Four buttons of a toy's handset need something soft beneath them that closes a contact and pushes back. Positions are from the middle of the circuit board on which it lies.

- Bare contact combs lie at (0, 11), (0, -11), (21.5, 0) and (-21.5, 0) mm.
- Over each, a button's 3 mm stem rests 3 mm above the board and travels 1 mm. Contact should come before the end, at about 2.5 N.
- Each button has two legs, 1.6 mm thick, 6.4 mm to either side in x, which land on the board. A rib of the handset's base backs the board there.
- Posts 4.4 mm across at (±13, ±12) pass through; their shoulders clamp 1 mm above the board.
- Solder points stand up at (8, ±1) and (25.5, 12).
- Room: 70 x 38 mm.
- 50,000 a year.

One silicone sheet can be spring, contact and locator for all four keys, so nothing has to be placed singly. It is 60 x 35 mm and 1 mm thick, as the shoulders ask.

Each key rises to 3.2 mm on a sloping skirt about 0.8 to 1 mm thick, which gives the force. The stem rests at 3 mm and so presses it 0.2 mm already, which takes up rattle. The contact face hangs 0.9 mm over the board and closes after 0.7 mm of the button's 1 mm. It is printed with carbon ink after moulding.

Holes let the legs through to the board, so they and not the key take a hard push. Other holes fit the posts and clear the solder points.

Air has to leave a dome as it goes down. Channels 1 mm wide and 0.4 mm deep run underneath from every dome to the edges. All of this opens up or down, so a two-plate press mould will do.

The model, in FreeCAD:

```python
"""Key mat. Each key stands on a skirt; its carbon face bridges a comb on the board. Channels underneath let the air out of each dome and in again."""

import FreeCAD as App
import Part
from FreeCAD import Vector

JACK_PITCH = 2
KEYS = {"forward": (0, -11), "back": (0, 11), "left": (21.5, 0), "right": (-21.5, 0)}
SENDER_SCREWS = [(a * 13, b * 12) for a in (1, -1) for b in (1, -1)]
SENDER_JACK, SENDER_AERIAL = (8, 0, 180), (25.5, -12)
MAT_L, MAT_W, MAT_T, MAT_H, MAT_GAP = 60, 35, 1, 3.2, 0.9
MAT_FOOT_R, MAT_DOME_R, MAT_KEY_R, MAT_PILL_R = 5.1, 3.8, 3.4, 2.1  # the skirt makes a key close at about 2.5 N
MAT_VENT_W, MAT_VENT_H = 1, 0.4
BUTTON_LEG_X, BUTTON_LEG_D = 6.4, 1.6  # two legs land on the board, over a rib of the base, and spare the key
BUTTON_LEGS = [(BUTTON_LEG_X, 0), (-BUTTON_LEG_X, 0)]
MAT_POST_D = 4.4


def post(d, x, y):
    """A round cored hole through the mat, d across."""
    return Part.makeCylinder(d / 2, MAT_T, Vector(x, y, 0))


def turned(profile):
    """A body of revolution about z, from (r, z) points."""
    points = [Vector(r, 0, z) for r, z in profile]
    face = Part.Face(Part.makePolygon(points + points[:1]))
    return face.revolve(Vector(0, 0, 0), Vector(0, 0, 1), 360)


top = MAT_H
mat = Part.makeBox(MAT_L, MAT_W, MAT_T, Vector(-MAT_L / 2, -MAT_W / 2, 0))
mat = mat.makeFillet(4, [e for e in mat.Edges if e.BoundBox.ZLength > MAT_T / 2])

holes = [post(MAT_POST_D + 0.2, x, y) for x, y in SENDER_SCREWS]
holes += [post(2 * JACK_PITCH, x, -y) for x, y in (SENDER_JACK[:2], SENDER_AERIAL)]  # room for soldered pins

key = turned([(0, 0), (MAT_FOOT_R, 0), (MAT_FOOT_R, MAT_T), (MAT_KEY_R, top - 0.6), (MAT_KEY_R - 0.1, top), (0, top)])
dome = turned([(0, 0), (MAT_DOME_R, 0), (MAT_DOME_R - 0.1, MAT_T), (MAT_KEY_R - 0.4, top - 1.3), (MAT_PILL_R, top - 1.3),
               (MAT_PILL_R - 0.1, MAT_GAP), (0, MAT_GAP)])
for x, y in KEYS.values():
    mat = mat.fuse(key.translated(Vector(x, y, 0)))
    holes.append(dome.translated(Vector(x, y, 0)))
    holes += [post(BUTTON_LEG_D + 0.5, x + dx, y + dy) for dx, dy in BUTTON_LEGS]
mat = mat.removeSplitter()

for hole in holes:
    mat = mat.cut(hole)
for x in sorted({x for x, _ in KEYS.values()}):
    mat = mat.cut(Part.makeBox(MAT_VENT_W, 2 * MAT_W, MAT_VENT_H, Vector(x - MAT_VENT_W / 2, -MAT_W, 0)))

result = mat.removeSplitter()
Part.show(result)
```
